- A drone's speed controller sits in a saddle on one flank of each arm. This part closes round the other flank and holds it there.
- Datum: the tube's axis at the controller's middle; x along the tube, z toward the controller.
- Tube: carbon fibre, 50 mm across, not to be drilled.
- Saddle: four 8 mm posts at x = ±50, y = ±35, ending at z = 0.5, with pilot holes for 3.5 mm tapping screws.
- Controller: about 1 kg, centred 45 mm from the axis. It must not slip round the tube at 2 g.
- Rain, dust and washing.
- 80,000 a year, four to a drone.

Holding 1 kg at 45 mm under 2 g takes 0.9 N m, or 35 N of friction at the tube's surface. Screw clamping supplies that without a hole in the carbon.

The strap is a half-round trough, 3 mm thick and 126 mm long, which spreads the grip along the tube. Its edges stop at z = -0.5. That leaves 1 mm to the saddle's posts, so the screws squeeze the tube before the plastic parts meet.

At each pair of screws a flat ear, 22 mm wide and 4 mm thick, reaches out to y = ±41, with 4 mm clearance holes. Between the ears there is only the trough.

PA6-GF30 is stiff enough to keep the squeeze, and injection moulding suits 80,000 a year. The open shape leaves a two-part mould in one straight pull.

The part in build123d (millimetres):

```python
"""Controller strap."""

import math
from build123d import *

UP = (0, 0, 1)
DOWN = (0, 0, -1)
AFT = (1, 0, 0)
DRAFT = 1
TUBE_D = 50
ESC_SCREWS, STRAP_SCREWS = ([(x, y) for x in (-reach, reach) for y in (-35, 35)] for reach in (71, 50))


def level(z):
    return Plane.XY.offset(z)


def outline(points, r=0):
    """A polygon; a third number is that corner's own radius."""
    clockwise = sum(a[0] * b[1] - a[1] * b[0] for a, b in zip(points, [*points[1:], points[0]])) < 0
    with BuildSketch() as shape:
        Polygon(*[p[:2] for p in (points[::-1] if clockwise else points)], align=None)
        for p in points:
            if radius := p[2] if len(p) > 2 else r:
                fillet(shape.vertices().sort_by_distance((*p[:2], 0))[0], radius)
    return shape.sketch


def oblong(u0, u1, v0, v1, r=0):
    return outline([(u0, v0), (u1, v0), (u1, v1), (u0, v1)], r)


def centred(w, h, r=0):
    return oblong(-w / 2, w / 2, -h / 2, h / 2, r)


def prism(sketch, plane, depth, draft=0, both=False):
    """The sketch extruded from the plane, narrowing by its draft."""
    with BuildPart() as solid:
        extrude(sketch, abs(depth), taper=draft)
        if both or depth < 0:
            mirror(about=Plane.XY, mode=Mode.ADD if both else Mode.REPLACE)
    return plane * solid.part


def pad(*how, **words):
    add(prism(*how, **words))


def cut(*solids):
    add(list(solids), mode=Mode.SUBTRACT)


def keep(solid):
    add(solid, mode=Mode.INTERSECT)


def turned(profile, at=(0, 0, 0), along=UP):
    """A profile of radii and heights, revolved."""
    with BuildPart() as solid:
        revolve(Plane.XZ * outline(profile), Axis.Z)
    return Plane(at, z_dir=along) * solid.part


def peg(at, along, d, length, draft=0):
    """A round boss or pin that narrows by its draft."""
    return turned([(0, 0), (d / 2, 0), (d / 2 - length * math.tan(math.radians(draft)), length), (0, length)], at, along)


def strap_bounds():
    return prism(centred(126, 84, 6), level(-0.5), -32, DRAFT)


with BuildPart() as piece:
    add(peg((-70, 0, 0), AFT, TUBE_D + 6, 140))
    for x, _ in STRAP_SCREWS[::2]:
        pad(oblong(x - 11, x + 11, -41, 41, 5), level(-0.5), -4, DRAFT)
    keep(strap_bounds())
    cut(peg((-70, 0, 0), AFT, TUBE_D, 140), *[peg((x, y, -0.5), DOWN, 4, 4, DRAFT) for x, y in STRAP_SCREWS])

result = piece.part
```
